- Finger grip for the handwheel of a small rotary table. Thumb and finger crank the wheel through it at about 30 rpm, in both directions.
- Seat: the flat outer face of the steel handwheel. An M6 hole is tapped square through the 13 mm thick rim, 23 mm from the wheel's axis.
- Room: nothing may reach beyond 29 mm from the wheel's axis, because the rim passes close above the mill's table.
- Load: the crank needs up to 0.6 N m, so 0.6 / 0.023 = 26 N across the grip, anywhere along it. Expect knocks from tools and work as well.
- The fingers slide round the grip as the wheel turns, and this must not unscrew it.
- Swarf and cutting oil.
- 3,000 a year, two to each wheel.

The grip is a short cantilever, so its root decides the strength. It is one piece turned from 42CrMo4 bar: 7 mm across and 25 mm long, enough for thumb and finger, with an M6 stub. At 23 mm from the wheel's axis it reaches out to 26.5 mm, inside the 29 mm limit.

A 4.7 mm neck, 1.5 mm long, gives the threading tool run-out and lets the shoulder seat on the rim. It is also the weakest section. With 26 N at the tip, the stress is 26 x 26.5 / 10.2 mm³ = 68 MPa. Plain steel would carry that; 42CrMo4 adds reserve for knocks.

The stub is 9 mm long, so it ends 4 mm inside the 13 mm rim. Locking compound on the thread resists the fingers' drag, and the grip needs no spanner flats. The free end has a 0.8 mm chamfer for the hand. The steel is blackened and kept oiled against rust.

CAD program (build123d, mm):

```python
"""Handle."""

from build123d import *

HANDLE_D = 7
HANDLE_L = 25
HANDLE_M = 6
HANDLE_IN = 9
HANDLE_NECK = 4.7
HANDLE = [(0, -HANDLE_IN), (HANDLE_M, -HANDLE_IN, 0.7), (HANDLE_M, -1.5), (HANDLE_NECK, -1.5), (HANDLE_NECK, 0), (HANDLE_D, 0), (HANDLE_D, HANDLE_L, 0.8), (0, HANDLE_L)]


def corners(rows):
    """The points of a turned outline, with its chamfers."""
    points = []
    for before, (d, z, *size), after in zip(rows[-1:] + rows, rows, rows[1:] + rows[:1]):
        here = Vector(d / 2, z)
        points += [here + (Vector(o[0] / 2, o[1]) - here).normalized() * size[0] for o in (before, after)] if size else [here]
    return [(p.X, p.Y) for p in points]


def turned(rows, y=0):
    with BuildSketch(Plane.XZ.offset(-y)) as outline:
        with BuildLine():
            Polyline(corners(rows), close=True)
        make_face()
    revolve(outline.sketch, Axis((0, y, 0), (0, 0, 1)))


rows = HANDLE

with BuildPart() as piece:
    turned(rows)

result = piece.part
```
